This is the only control on a robot vacuum cleaner, and people will press it with a toe. Heights are from the top face of the circuit board, positions from the switch's axis.

- Switch: 3.5 mm stem, top at 5.0 mm, 5 N. It closes after 0.5 mm and is damaged beyond 1.4 mm.
- Deck opening: an oval of four arcs, 42.9 x 27.5 mm, end radius 12.25 mm, centred on the switch. The deck's underside is at 9.9 mm, the top of the raised surround at 12.2 mm.
- The board is 1.6 mm thick, with 3.7 mm holes 21.3 mm to the left and right. Under each stands a solid post, its top at -2.9 mm.
- A light pipe, 2.2 mm across, comes up 5.8 mm behind the switch. Its 3.2 mm shoulder is at 9.5 mm. It is glued into the button and moves with it; its foot, at 2.7 mm, stays clear of the board.

The deck can sit up to 0.5 mm low. Yearly need: 200,000.

A toe must not reach the switch's limit, so the travel is stopped at 1.0 mm. Two 2.4 mm legs pass through the board with room to spare and end 0.3 mm below its underside, 1.0 mm above the posts. The crown stands 1.3 mm over the surround, so at the stop it is 0.3 mm proud; a toe gives that much, and the surround carries the rest of the foot. Legs that end level with the board's underside would stop the button only 0.1 mm short of the switch's limit, and the usual 10% on the board's thickness is 0.16 mm: on a thick board the switch would be pressed 1.46 mm, which damages it. With the longer legs it is pressed 1.16 mm on a thick board, and 0.84 mm on a thin one, where it still closes.

It is a hollow ABS moulding with a 1.6 mm roof and 1.3 mm walls, 0.25 mm clear of the opening all round. A flange 1.5 mm wide keeps it under the deck, with 0.5 mm of float for the deck's tolerance. The legs hang from the flange's ends, in line with the board's holes.

A cross of 1 mm ribs reaches down to the switch's stem without making a thick spot in the roof. A sleeve with a 2.3 mm bore takes the light pipe and ends at its shoulder.

The model, in CadQuery:

```python
"""Start button.

The board's top face is at z = 46.5 and the switch's axis at x = 0, y = 42.5; +y is forward.
"""

import math
import cadquery as cq

WALL = 1.6
THIN = 1.3
DRAFT = 1.0
RIB_DRAFT = 0.6
SLIP = 0.1
LEAD = 0.3  # lead-in chamfer
TOP = 58
DECK_UNDER = TOP - WALL
BUTTON_Y, BUTTON_L, BUTTON_W, BUTTON_END = 42.5, 42.4, 27, 12
BUTTON_TOP, BUTTON_DOME, BUTTON_ROUND = 60, 220, 0.8
BUTTON_FLOAT = 0.5  # under the deck, for the deck's tolerance
BUTTON_LEGS = [(s * 21.3, BUTTON_Y) for s in (-1, 1)]
LEG_D = 2.4
LEG_PAST = 0.3  # below the board, so that the switch is safe on a thick one
BUTTON_FLANGE = DECK_UNDER - BUTTON_FLOAT - THIN
LIGHT_Y, LIGHT_D, LIGHT_SEAT = 36.7, 2.2, 56
BOARD_T = 1.6
BOARD_TOP = 46.5
BOARD_UNDER = BOARD_TOP - BOARD_T
SWITCH_H = 5  # tact switch 6 x 6 x 5


def lean(height, degrees=DRAFT):
    return abs(height) * math.tan(math.radians(degrees))


def posts(spots, d, root, tip, draft=RIB_DRAFT):
    """Round posts, d across at the tip and wider at the root."""
    return (
        cq.Workplane("XY", origin=(0, 0, root))
        .pushPoints(spots)
        .circle(d / 2 + lean(tip - root, draft))
        .extrude(tip - root, taper=draft)
    )


def button_outline(z, grow=0.0):
    """An oval of four arcs."""
    a, b, end = BUTTON_L / 2 + grow, BUTTON_W / 2 + grow, BUTTON_END + grow
    side = (a * a + b * b - 2 * a * end) / (2 * (b - end))
    angle = math.atan2(side - b, a - end)
    x, y = a - end + end * math.cos(angle), end * math.sin(angle)
    return (
        cq.Workplane("XY", origin=(0, BUTTON_Y, z))
        .moveTo(x, -y)
        .threePointArc((a, 0), (x, y))
        .threePointArc((0, b), (-x, y))
        .threePointArc((-a, 0), (-x, -y))
        .threePointArc((0, -b), (x, -y))
        .close()
    )


def button_dome(inset=0.0):
    return cq.Workplane("XY", origin=(0, BUTTON_Y, BUTTON_TOP - BUTTON_DOME)).sphere(BUTTON_DOME - inset)


button = (
    button_outline(BUTTON_FLANGE + THIN)
    .extrude(BUTTON_TOP + 1 - BUTTON_FLANGE - THIN, taper=RIB_DRAFT)
    .intersect(button_dome())
)
# the rim of the dome, without the sphere's seam
button = button.faces(">Z").edges("not %CIRCLE").fillet(BUTTON_ROUND)
button = button.union(button_outline(BUTTON_FLANGE, 1.5).extrude(THIN))
button = button.cut(
    button_outline(BUTTON_FLANGE, -THIN)
    .extrude(BUTTON_TOP - BUTTON_FLANGE, taper=DRAFT)
    .intersect(button_dome(WALL))
)

# two legs, which stand in the board's holes and stop on the posts under it; plunger, and the sleeve of the light pipe
button = button.union(posts(BUTTON_LEGS, LEG_D, BUTTON_FLANGE, BOARD_UNDER - LEG_PAST))
inside = BUTTON_TOP - WALL + 0.3
plunger_end = BOARD_TOP + SWITCH_H
grow = lean(plunger_end - inside, RIB_DRAFT)
r, t = 2.2 + grow, 0.5 + grow  # half the length and half the thickness of the crossed ribs
plunger = (
    cq.Workplane("XY", origin=(0, BUTTON_Y, inside))
    .polyline([
        (r, -t), (r, t), (t, t), (t, r), (-t, r), (-t, t),
        (-r, t), (-r, -t), (-t, -t), (-t, -r), (t, -r), (t, -t),
    ])
    .close()
    .extrude(plunger_end - inside, taper=RIB_DRAFT)
)
button = button.union(plunger)
button = button.union(posts([(0, LIGHT_Y)], LIGHT_D + 2.2, inside, LIGHT_SEAT))

# straight hole for the light pipe, with a lead-in at the mouth
light_r = (LIGHT_D + SLIP) / 2
button = button.cut(
    cq.Workplane("XY", origin=(0, LIGHT_Y, LIGHT_SEAT)).circle(light_r).extrude(BUTTON_TOP - LIGHT_SEAT)
)
button = button.cut(
    cq.Workplane(obj=cq.Solid.makeCone(light_r + LEAD, light_r, LEAD, cq.Vector(0, LIGHT_Y, LIGHT_SEAT)))
)

result = button
```
